Eighteen of these make one endless track for a small indoor robot. The track runs over two finely toothed pulleys, 57.7 mm in diameter and 9 mm wide, on fixed axles 128 mm apart. There is no tensioner, so the loop itself must stay tight, and the drive is by friction alone. Once fitted, hinge axes lie 24.9 mm apart, and neighbours are joined by steel pins of 1.5 mm diameter and 30 mm length that a learner pushes in. From the track's centreline, a frame beam inside the loop begins 10.5 mm to one side, with its top 20 mm above the axles; the edge of a deck lies 20.5 mm out on that side. The tight run carries 12.5 N, and up to 40 N presses the track to the floor under a pulley. Yearly need: 720,000.

An elastic link can be its own tensioner. In silicone of 70 Shore A, moulded at 24.1 mm pitch, the loop stretches 3% when fitted; I estimate 8 N of tension, to be tested. The rubber also grips the pulleys and the floor.

The web is 2 mm thick and centred on the line of the pins, so the pull runs straight through. At its two 4 mm holes 44 mm² remain, and 12.5 N gives 0.28 MPa.

Four tapered lugs, 8.5 mm high, stand in two rows 9.8 mm apart and guide the 9 mm pulley. Their outer edges stay within 10.4 mm of the centreline, just clear of the beam. A 12 mm middle knuckle turns between two outer ones with 0.3 mm on each side. Its bore is 1.7 mm, free on the pin, while the outer bores are 1.3 mm and grip it.

The mould parts through the pin axes, with core pins from both sides. Raised bars with low studs form the tread.

The model, in CadQuery:

```python
"""Track link. Pin axes along y at x = 0 (middle knuckle) and x = LINK_PITCH (outer knuckles); the tread faces +z."""

import cadquery as cq

LINK_PITCH = 24.1
LINK_W = 30
KNUCKLE_W = 12
KNUCKLE_R = 2.3
KNUCKLE_PLAY = 0.3
WEB, ARCH_R, TREAD, BAR, BAR_SLOPE, NOTCH = 2, 55, 3.5, 5.5, 2, 2.6  # the web arches up to the line of the pins, in which the track pulls
LUG_BASE, LUG_TOP, LUG_H, LUG_STEP, LUG_GAP = (6.5, 5.5), (2.4, 1.6), 8.5, 12, 9.8
LINK_HOLE, LINK_HOLE_Y, STUD_R, STUD_H, STUD_Y = 4, 8, 1.5, 0.4, 10.5
PIN_GRIP = 1.3
PIN_RUN = 1.7


def mirrored(half):
    return half + [(-x, y) for x, y in reversed(half)]


middle = LINK_PITCH / 2
end = middle + KNUCKLE_R
half = [(end, -KNUCKLE_R), (end, 0.5), (middle + KNUCKLE_R / 2, TREAD), (middle - BAR, TREAD), (middle - BAR - BAR_SLOPE, WEB / 2)]
part = (
    cq.Workplane("XZ", origin=(middle, 0, 0))
    .polyline(mirrored(half))
    .close()
    .extrude(LINK_W / 2, both=True)
    .edges("|Y")
    .edges("<Z")
    .fillet(KNUCKLE_R - 0.1)
)
arch = cq.Workplane("XZ", origin=(middle, 0, -WEB / 2 - ARCH_R)).circle(ARCH_R).extrude(LINK_W, both=True)
part = part.cut(arch)

side_notches = (
    cq.Workplane("XY")
    .pushPoints([(0, -LINK_W / 2), (0, LINK_W / 2)])
    .box(2 * NOTCH, LINK_W - KNUCKLE_W, LINK_W)
)
middle_notch = cq.Workplane("XY", origin=(LINK_PITCH, 0, 0)).box(2 * NOTCH, KNUCKLE_W + 2 * KNUCKLE_PLAY, LINK_W)
part = part.cut(side_notches).cut(middle_notch)

for x in (middle - LUG_STEP / 2, middle + LUG_STEP / 2):
    for way in (-1, 1):
        lug = (
            cq.Workplane("XY", origin=(0, 0, -WEB / 2))
            .moveTo(x, way * (LUG_GAP + LUG_BASE[1]) / 2)
            .rect(*LUG_BASE)
            .workplane(offset=-LUG_H)
            .moveTo(x, way * (LUG_GAP / 2 + LUG_TOP[1]))
            .rect(*LUG_TOP)
            .loft()
        )
        part = part.union(lug)

bar = (BAR + NOTCH) / 2
studs = [(NOTCH / 2, 0), (LINK_PITCH - bar, 0), *[(x, y) for x in (bar, LINK_PITCH - NOTCH) for y in (-STUD_Y, STUD_Y)]]
part = part.union(
    cq.Workplane("XY", origin=(0, 0, TREAD + STUD_H - STUD_R))
    .pushPoints(studs)
    .sphere(STUD_R, angle1=30)
)

link_holes = (
    cq.Workplane("XY")
    .pushPoints([(middle, -LINK_HOLE_Y), (middle, LINK_HOLE_Y)])
    .circle(LINK_HOLE / 2)
    .extrude(LINK_W, both=True)
)
run_hole = cq.Workplane("XZ").circle(PIN_RUN / 2).extrude(LINK_W, both=True)
grip_hole = cq.Workplane("XZ", origin=(LINK_PITCH, 0, 0)).circle(PIN_GRIP / 2).extrude(LINK_W, both=True)

result = part.cut(link_holes).cut(run_hole).cut(grip_hole)
```
